- Job: rub lightly on a turning steel post, so that the balanced arm on it doesn't drift on a sloping floor.
- Post: 70 mm diameter, turned by hand through ±150°. All radii below are from its axis.
- Guide: a radial hole in the fixed housing, 10.25 mm wide from radius 50 to 57, then threaded M12 out to radius 70.
- Behind the pad: six disc springs, 5.2 mm bore, 10 mm outside, 3.9 mm high when pressed. They need centring. An M12 set screw 10 mm long presses them and must not stand out of the housing.
- Load: about 180 N from the springs.
- Greased bearings lie above and below; no access except by the set screw.
- 200 a year.

The pad must wear before the post does, so it is phosphor bronze, turned from bar in one chucking.

Its body is 10 mm in diameter, which leaves 0.25 mm of play in the hole. It is 21 mm long: 15 mm bridge the gap between post and housing, and 6 mm stay guided. A pin of 5 × 3 mm at the back centres the first five springs. It ends 0.9 mm short of the set screw, so the springs carry the load and the pin doesn't. The sixth spring lies past the pin's end, inside the M12 thread, and isn't centred: the thread's groove is about 1.2 mm wide at its mouth, so the spring's 0.5 mm rim can slip into it on one side, up to about 0.5 mm off the middle. Four springs with an M5 washer, 5.3 × 10 × 1 mm, between them and the screw must replace the six. Pressed to 4 × 0.65 = 2.6 mm they all lie on the pin, which then ends 0.6 mm short of the screw. They give the same load, but are pressed by 0.4 mm instead of 0.6 mm, so the screw has to be turned in again sooner.

The rubbing end is a flat 9 mm wide inside its chamfer. On a 70 mm post it first touches along a line and beds in by up to 4.5² / 70 = 0.29 mm. The springs are pressed by only 0.6 mm, so the screw has to be turned in again after running in. Once bedded, the pressure is at most 180 / 64 = 2.8 MPa.

With friction of 0.15 the drag is 0.15 × 180 × 0.035 = 0.9 N m.

The model, in OpenSCAD:

```openscad
// Drag pad. Disc springs press it on the post, so that the arm doesn't drift on a sloping floor. The rubbing end lies at z = 0, 35 mm from the post's axis, and z points away from the post

$fn = 96;

DRAG_PAD = 21;

pad_d = 10;
pad_chamfer = 0.5;
stem_d = 5;
stem_length = 3;
stem_chamfer = 0.3;

module pad() {
    top = DRAG_PAD + stem_length;
    rotate_extrude()
        polygon([
            [0, 0],
            [pad_d / 2 - pad_chamfer, 0],
            [pad_d / 2, pad_chamfer],
            [pad_d / 2, DRAG_PAD],
            [stem_d / 2, DRAG_PAD],
            [stem_d / 2, top - stem_chamfer],
            [stem_d / 2 - stem_chamfer, top],
            [0, top]
        ]);
}

pad();
```
